Eight points along the sides of a heavy transfer cart serve for slinging it empty and for lashing its loads. Design the projecting piece.

- It is fixed to a flat steel plate, 110 × 100 mm and 16 mm thick, that stands upright on the cart's side. The plate's outer face is the datum, and the piece projects horizontally from its middle. The plate lies in a channel 106 mm high inside, whose flanges stand out 30 mm past the datum. The deck's edge, 60 mm above the piece's middle, stands out 34 mm. Both ropes must pass outside these.
- A wire rope sling of 16 mm loops over it and must not slide off or inward.
- A lashing rope up to 20 mm thick must also pass through it.
- The empty cart weighs at most 9 t. Two diagonal points may carry all of it, so allow 44 kN upward at the sling.
- It may project up to 250 mm. People walk past, so the outer end must have no sharp edge.
- 160 a year; indoor use, painted.

A round piece suits a sling from any direction, and at this number turning from S355 bar needs no tooling. The overall length is 124 mm.

The sling lies in a neck 20 mm wide and 42 mm in diameter, between shoulders of 62 mm. A 16 mm rope drops in with 4 mm to spare and is held both ways by 10 mm of shoulder. The neck's middle is 77 mm from the plate, so 44 kN gives 3.4 kN m at the root. I make the root 74 mm in diameter, which brings the bending stress down to 85 MPa and leaves a long ring for the weld.

Between root and neck the body is 68 mm thick. A 24 mm cross hole goes through it at 46 mm for the lashing rope, so the rope has its own place and doesn't share the sling's groove. The hole begins 34 mm from the plate, level with the deck's edge, and the neck at 67 mm, so both ropes pass outside the edge and the flanges. Left sharp, both rims of this hole could cut a lashing rope under load, so they are rounded to 5 mm. The rounds widen the hole's mouths to between 29 and 63 mm from the plate, just short of the chamfer at the neck; a rope drawn straight past the deck's edge still lies on the bore at 34 mm. The sling and passing legs can touch the neck's rims, so these are rounded to 2 mm, the inner one on top of its chamfer of 3 mm. That leaves at least 8 mm of each shoulder flat, as high as the middle of the sling's rope. The outer end is rounded to 12 mm for passing legs. The lug is welded to its plate before that goes into the channel, and painted with the frame.

CAD program (FreeCAD, mm):

```python
"""Lug. z = 0 is the plate's outer face, and z points level away from the cart; the hole runs along x, which is welded 40 degrees from level."""

import math

import FreeCAD as App
import Part
from FreeCAD import Vector

LUG_BASE = (110, 100)
LUG_PROFILE = ((37, 0), (37, 18), (34, 21), (34, 64), (31, 67, 2), (21, 67), (21, 87), (31, 87, 2), (31, 124))  # the neck takes a wire rope of 16 between rounded rims
LUG_NOSE, LUG_HOLE, LUG_HOLE_Z = 12, 24, 46
LUG_HOLE_R = 5  # rounds the hole's rims, so that they don't cut a lashing rope


def cross(d, start, way, length):
    """A hole or peg that runs from start along way."""
    return Part.makeCylinder(d / 2, length, Vector(*start), Vector(*way))


def outline(points):
    """A closed face through points (y, z); a third number rounds that corner."""
    flat = [Vector(0, p[0], p[1]) for p in points]
    edges = []
    first = last = None
    for i, p in enumerate(points):
        corner = flat[i]
        start = end = corner
        arc = None
        if len(p) == 3:
            r = p[2]
            back = (flat[i - 1] - corner).normalize()
            ahead = (flat[(i + 1) % len(flat)] - corner).normalize()
            half_angle = back.getAngle(ahead) / 2
            reach = r / math.tan(half_angle)
            start = corner + back * reach
            end = corner + ahead * reach
            middle = corner + (back + ahead).normalize() * (r / math.sin(half_angle) - r)
            arc = Part.Arc(start, middle, end).toShape()
        if last is None:
            first = start
        else:
            edges.append(Part.LineSegment(last, start).toShape())
        if arc:
            edges.append(arc)
        last = end
    edges.append(Part.LineSegment(last, first).toShape())
    return Part.Face(Part.Wire(edges))


half = [(0, 0), *LUG_PROFILE[:-1], (*LUG_PROFILE[-1], LUG_NOSE), (0, LUG_PROFILE[-1][1])]
lug = outline(half).revolve(Vector(0, 0, 0), Vector(0, 0, 1), 360)  # its seam lies on y, clear of the hole's rims
lug = lug.cut(cross(LUG_HOLE, (-LUG_BASE[0] / 2, 0, LUG_HOLE_Z), (1, 0, 0), LUG_BASE[0]))
rims = [e for e in lug.Edges if isinstance(e.Curve, Part.BSplineCurve)]  # only the hole's rims are neither lines nor circles
lug = lug.makeFillet(LUG_HOLE_R, rims)

result = lug
Part.show(result)
```
